- Job: permanent lift in the tail of a robotic pool cleaner that is trimmed to be almost weightless. At least 4.5 N, at every depth to 3 m.
- Datum: the top of two support ribs in the hull, 60 mm either side of the middle.
- A deck closes the space 60.2 mm above the datum.
- Low fences, 12 mm high, leave 50.5 mm fore and aft and 200.5 mm across.
- The space floods with chlorinated or salt water.
- It goes in from above, before the deck.
- 30,000 a year.

Lift that must never leak away rules out a hollow float, which one bad weld would fill. I use closed-cell foam, blown from a charge in a shut mould, so it comes out with a skin and needs no cutting.

The block is 200 × 50 mm at its foot and 60 mm high. That leaves about 0.3 mm to each fence and 0.2 mm under the deck, so it is trapped without glue or screws. With 1.5° of draft it holds about 0.57 litre, and 0.57 × 9.81 gives 5.6 N before its own small weight.

That is at the surface. At 3 m the water adds 0.3 bar. A foam so soft that only the air in its cells resists would shrink to 1/1.3 of its volume and lift 4.3 N, which is too little. So the order for the foam must set two limits: at most 60 g a litre, and at most a tenth of its volume lost under 0.3 bar through a five-hour run. Then 0.9 × 5.6 − 0.3 leaves 4.7 N.

The upright corners have a 6 mm radius and the top edge 3 mm. The wide end lies on the ribs, and the draft lets the block leave the mould in one pull.

The model, in build123d:

```python
"""Float."""

import math
from build123d import *

DRAFT = 1  # degrees, where prism is given no other; this block has 1.5


def slope(degrees):
    return math.tan(math.radians(degrees))


def oblong(x0, x1, y0, y1, r=0):
    return [(x0, y0, r), (x1, y0, r), (x1, y1, r), (x0, y1, r)]


def figure(corners, grow=0.0):
    """The face inside corners (x, y, radius), grown outward all round."""
    points = [Vector(x, y) for x, y, _ in corners]
    hand = math.copysign(1, sum(a.cross(b).Z for a, b in zip(points, points[1:] + points[:1])))
    ends = []
    for k, (point, (_, _, r)) in enumerate(zip(points, corners)):
        come, go = (point - points[k - 1]).normalized(), (points[(k + 1) % len(points)] - point).normalized()
        turn = math.atan2(come.cross(go).Z, come.dot(go))
        outward = Vector(come.Y + go.Y, -come.X - go.X).normalized() * hand
        point = point + outward * (grow / math.cos(turn / 2))
        r = max(r + grow * hand * math.copysign(1, turn), 0.3) if r else 0
        reach = r * abs(math.tan(turn / 2))
        ends.append((point - come * reach, point + (go - come).normalized() * (r / math.cos(turn / 2) - r), point + go * reach, r, go))
    edges = []
    for (a, middle, b, r, go), following in zip(ends, ends[1:] + ends[:1]):
        assert (following[0] - b).dot(go) > 0, f"two corner radii run into each other at {b}"
        edges += [*([Edge.make_three_point_arc(a, middle, b)] if r else []), Edge.make_line(b, following[0])]
    face = Face(Wire(edges))
    return face if face.normal_at().Z > 0 else -face


def prism(corners, start, end, draft=DRAFT, grow=0.0, on=Plane.XY):
    """An outline drawn at the level start and extruded to end. It narrows on the way; a negative draft widens it."""
    if not draft:
        return Solid.extrude(on.offset(start) * figure(corners, grow), on.z_dir * (end - start))
    less = abs(end - start) * slope(draft)
    return Solid.make_loft([(on.offset(z) * figure(corners, g)).outer_wire() for z, g in ((start, grow), (end, grow - less))], ruled=True)


FLOAT_LS = (236, 200)
FLOAT_W = 50
FLOAT_H = 60
length = FLOAT_LS[1]

with BuildPart() as block:
    add(prism(oblong(-FLOAT_W / 2, FLOAT_W / 2, -length / 2, length / 2, 6), 0, FLOAT_H, 1.5))
    fillet(block.faces().sort_by(Axis.Z)[-1].edges(), 3)

result = block.part
```
